An idler gear in a robot's wrist needs a fixed axle that stands out from an aluminium wall.

- The wall has a reamed 10 mm hole, 16 mm deep.
- The gear runs on two 10 × 19 × 5 mm ball bearings, whose outer faces lie 3 and 15 mm from the wall. They must be held at both ends. At the wall end only the inner ring may be touched, and it is about 12.9 mm across.
- The gears on either side push the idler the same way: 1.2 kN together at peak, acting 9 mm from the wall, in either direction.
- The gear and its bearings must come off with the axle left in place.
- A cover leaves 30 mm of depth.
- Grease, no water. 400 needed each year.

The bearings fix the axle at 10 mm, so the question is whether that is stiff and strong enough as a cantilever. At the wall, 1.2 kN × 9 mm = 10.8 N m bends it with 10,800 / 99 = 109 MPa. C45 carries that without hardening, since nothing rubs on the pin.

It is turned from bar and ground on both seats. The inner end is 10.04 mm across and 14 mm long, a press fit in the aluminium. The outer end is 9.99 mm, so the bearings slide on and off.

Between them a 12.5 mm collar, 3 mm thick, does two jobs. It stops the pin against the wall when it is pressed in, and it supports the first bearing's inner ring without touching the outer one. A circlip groove starting 15 mm from the wall holds the other bearing.

The model, in CadQuery:

```python
"""Idler pin. The wall's face lies at z = -74, and the pin stands out from it toward -Z."""

import cadquery as cq

CIRCLIP = {10: (1, 9.6)}  # DIN 471: thickness, groove
SIDE_Y = 74
SPUR_END = 89
edge = 0.3

pin = cq.Workplane("XY", origin=(0, 0, -92)).circle(4.995).extrude(15).faces("<Z").edges().chamfer(edge)
collar = cq.Workplane("XY", origin=(0, 0, -77)).circle(6.25).extrude(77 - SIDE_Y).edges("%CIRCLE").chamfer(edge)
shank = cq.Workplane("XY", origin=(0, 0, -SIDE_Y)).circle(5.02).extrude(SIDE_Y - 60).faces(">Z").edges().chamfer(edge)

# The groove of a circlip that holds a piece whose face lies at z = -SPUR_END. It runs on from there, downward.
thickness, d = CIRCLIP[10]
width = thickness + 0.1
groove = (
    cq.Workplane("XY", origin=(0, 0, -SPUR_END - width))
    .circle(d / 2 + 3)
    .circle(d / 2)
    .extrude(width)
)

result = pin.union(collar).union(shank).cut(groove)
```
